On the right side of a lawn tractor's hood there is a long window, shared by a lamp lens in front and this grille behind it. The grille closes its part of the window and lets cooling air in to the engine. Seen from the side, with the window's rear upper corner as datum (forward, up, in mm), the window's lower edge runs roughly through (175, -76), (401, -125) and (595, -146), and its upper edge through (330, -32) and (460, -3). The lens begins at a curve from (431, 25) through about (538, -59) to (608, -171). The hood is a curved PP skin, 3 mm thick, and the space behind the window's edge is free. Heat, sun, vibration and hosing. 20,000 a year.

The grille is moulded in PP, like the hood, so the two can be joined by ultrasonic spot welds with no screws or clips. For that it laps 5 to 6 mm behind the window's edge, following the hood's inner face with 0.2 mm of play. It is drawn 9 mm larger than the window all round, but 1° of draft on its edge and 1° on the window's take the rest. That is too narrow: a spot weld's ring of melt is about three times as wide as the wall it goes through, here 3 × 2.8 = 8.4 mm. The grille must be drawn 13 mm larger than the window instead of 9, which makes the lap 9 to 10 mm; the space behind the edge is free for it. The wall is 2.8 mm.

Air enters through three swept openings, about 120 to 160 mm long and up to 17 mm high. Together they give roughly 420 mm × 13 mm, or 55 cm². Over each opening lies a blade about 3 mm high, which stands 2 mm proud of the hood and sheds water running down the side.

Openings and blades are all drawn straight out sideways with 0.6° of draft, so the mould needs no slides. The front edge follows the lens's curve.

CAD program (CadQuery, mm):

```python
"""Right grille. x runs forward from the tractor's rear axle, y to the driver's left and z up from the lawn; the window's rear upper corner is at x = 775, z = 771."""

from math import radians, sin, tan
import cadquery as cq

PLAY = 0.2
SKIN = 3  # wall of the mouldings
HOOD = [
    [(680, 0, 904), (680, 122, 899), (680, 131, 888), (680, 170, 884), (680, 205, 878), (680, 213, 840), (680, 222, 832), (680, 235, 786), (680, 252, 540)],
    [(900, 0, 917), (900, 122, 906), (900, 131, 894), (900, 170, 885), (900, 205, 867), (898, 213, 824), (897, 222, 816), (890, 235, 758), (880, 252, 540)],
    [(1110, 0, 907), (1100, 122, 883), (1097, 131, 870), (1095, 170, 854), (1090, 205, 829), (1078, 215, 773), (1075, 222, 765), (1060, 233, 718), (1030, 252, 540)],
    [(1290, 0, 860), (1266, 122, 833), (1259, 131, 821), (1250, 170, 798), (1235, 205, 768), (1212, 216, 727), (1206, 219, 717), (1185, 229, 680), (1140, 250, 540)],
    [(1424, 0, 786), (1397, 122, 764), (1385, 131, 754), (1354, 170, 726), (1315, 205, 694), (1290, 214, 668), (1282, 217, 659), (1260, 225, 636), (1210, 246, 540)],
    [(1494, 0, 683), (1471, 122, 678), (1456, 131, 673), (1412, 170, 650), (1358, 205, 626), (1334, 213, 611), (1326, 216, 606), (1305, 222, 592), (1260, 241, 540)],
    [(1522, 0, 540), (1504, 122, 540), (1488, 131, 540), (1440, 170, 540), (1382, 205, 540), (1363, 212, 540), (1356, 215, 540), (1340, 221, 540), (1300, 235, 540)]]
LAMP_WINDOW = [(775, 771, 2), (950, 695, 500), (1176, 646, 700), (1370, 625, 500), (1500, 609, 5), (1450, 680, 60), (1345, 748, 200), (1235, 772, 150), (1105, 738, 60)]
SLATS = [[(1158, 744), (1210, 726), (1276, 719)], [(1162, 712), (1232, 689), (1310, 680)], [(1178, 680), (1254, 656), (1334, 646)]]  # rear, middle and front of each louvre
GRILLE_Y = (186, 238.8)
GRILLE_ZONE = [(740, 600), (1383, 600), (1320, 718, 300), (1206, 796), (740, 796)]  # the part of the window that the grille fills


def outline(corners):
    """A closed wire through corners (x, y) or (x, y, radius)."""
    points = [cq.Vector(c[0], c[1], 0) for c in corners]
    sketch = cq.Workplane("XY")
    for i, (p, corner) in enumerate(zip(points, corners)):
        r = corner[2] if len(corner) > 2 else 0
        stops = [p]
        if r:
            a = (points[i - 1] - p).normalized()
            b = (points[(i + 1) % len(points)] - p).normalized()
            half = a.getAngle(b) / 2
            stops = [p + a * (r / tan(half)), p + (a + b).normalized() * (r / sin(half) - r), p + b * (r / tan(half))]
        start = stops[0]
        sketch = sketch.lineTo(start.x, start.y) if i else sketch.moveTo(start.x, start.y)
        if r:
            sketch = sketch.threePointArc((stops[1].x, stops[1].y), (stops[2].x, stops[2].y))
    return sketch.close().val()


def slab(y, wire, depth, draft):
    """A sketch in (x, z), extruded from the plane at y toward +y; draft narrows it on its way."""
    far = wire.offset2D(-depth * tan(radians(draft)), "intersection")[0]
    sections = [
        w.moved(cq.Plane((0, at, 0), (1, 0, 0), (0, -1, 0)).location)
        for w, at in ((wire, y), (far, y + depth))
    ]
    return cq.Workplane(obj=cq.Solid.makeLoft(sections, True))


def marks(points):
    """The distance along the points at each of them."""
    steps = [0.0]
    for a, b in zip(points, points[1:]):
        steps.append(steps[-1] + (b - a).Length)
    return steps


def hood(wall):
    """The room inside the hood at a wall's depth: a smooth body through half sections, with creases along some rails."""
    creases = (1, 2, 4, 5, 6)
    rows = [[cq.Vector(*p) for p in row] for row in HOOD]
    n, foot, last = len(rows[0]) - 1, rows[0][-1].z, 3 * (len(rows) - 1)
    steps = marks([row[1] for row in rows])
    rails = [cq.Edge.makeSpline([row[k] for row in rows], parameters=steps) for k in range(n + 1)]
    grid = [[rail.positionAt(steps[-1] * i / last, mode="parameter") for rail in rails] for i in range(last + 1)]
    grid = [[cq.Vector(p.x, -p.y, p.z) for p in row[:0:-1]] + row for row in grid]

    def inward(i, k):
        p, along = grid[i][k], grid[min(i + 1, last)][k] - grid[max(i - 1, 0)][k]
        a, b = [along.cross(grid[i][j + 1] - grid[i][j]).normalized() for j in (max(k - 1, 0), min(k, 2 * n - 1))]
        q = p - (a + b) * (wall / (1 + a.dot(b)) if abs(k - n) in creases else wall / (a + b).Length)
        x, z = q.x, q.z
        if i == 0:  # the room runs past the open end
            x = p.x - wall / 2
        if abs(p.z - foot) < 0.01:  # and past the foot
            z = foot - wall / 2
        return cq.Vector(x, q.y, z)

    ends = sorted({0, 2 * n, *(n - c for c in creases), *(n + c for c in creases)})
    sections = []
    for i in range(last + 1):
        row = [inward(i, k) for k in range(2 * n + 1)]
        edges = []
        for a, b in zip(ends, ends[1:]):
            if b > a + 1:
                points = row[a:b + 1]
                edges.append(cq.Edge.makeSpline(points, parameters=marks(points)))
            else:
                edges.append(cq.Edge.makeLine(row[a], row[b]))
        edges.append(cq.Edge.makeLine(row[-1], row[0]))
        sections.append(cq.Wire.assembleEdges(edges))
    return cq.Workplane(obj=cq.Solid.makeLoft(sections))


def pane(inner, outer):
    """What fills the lamp window between two planes; it reaches 9 past the window's outline at y = 125, and less further out, by its draft."""
    grown = outline(LAMP_WINDOW).offset2D(9)[0]
    body = slab(125, grown, outer - 125, 1).intersect(hood(SKIN + PLAY))
    block = cq.Workplane("XY").box(900, inner - 100, 360, centered=False).translate((700, 100, 540))
    return body, hood(2 * SKIN).union(block)


def crescent(line, up, down):
    """A swept, tapering outline along three points: up and down are its widths to each side of them."""
    upper = [(x, y + width) for (x, y), width in zip(line, up)]
    lower = [(x, y - width) for (x, y), width in zip(line, down)]
    return (
        cq.Workplane("XY")
        .moveTo(*lower[0])
        .threePointArc(lower[1], lower[2])
        .lineTo(*upper[2])
        .threePointArc(upper[1], upper[0])
        .close()
        .val()
    )


def make_left_grille():
    """Three louvres, each a blade over an opening."""
    outer, room = pane(*GRILLE_Y)
    blade_limit = hood(-2)
    for line in SLATS:
        blade = slab(180, crescent(line, (8, 13, 8), (-4, -9, -4)), 70, 0.6)
        outer = outer.union(blade.intersect(blade_limit))
        room = room.union(slab(175, crescent(line, (3, 8, 3), (3, 10, 2)), 75, 0.6))
    return outer.intersect(slab(176, outline(GRILLE_ZONE), 80, 0.6)).cut(room)


shape = make_left_grille()

result = shape.mirror("XZ")
```
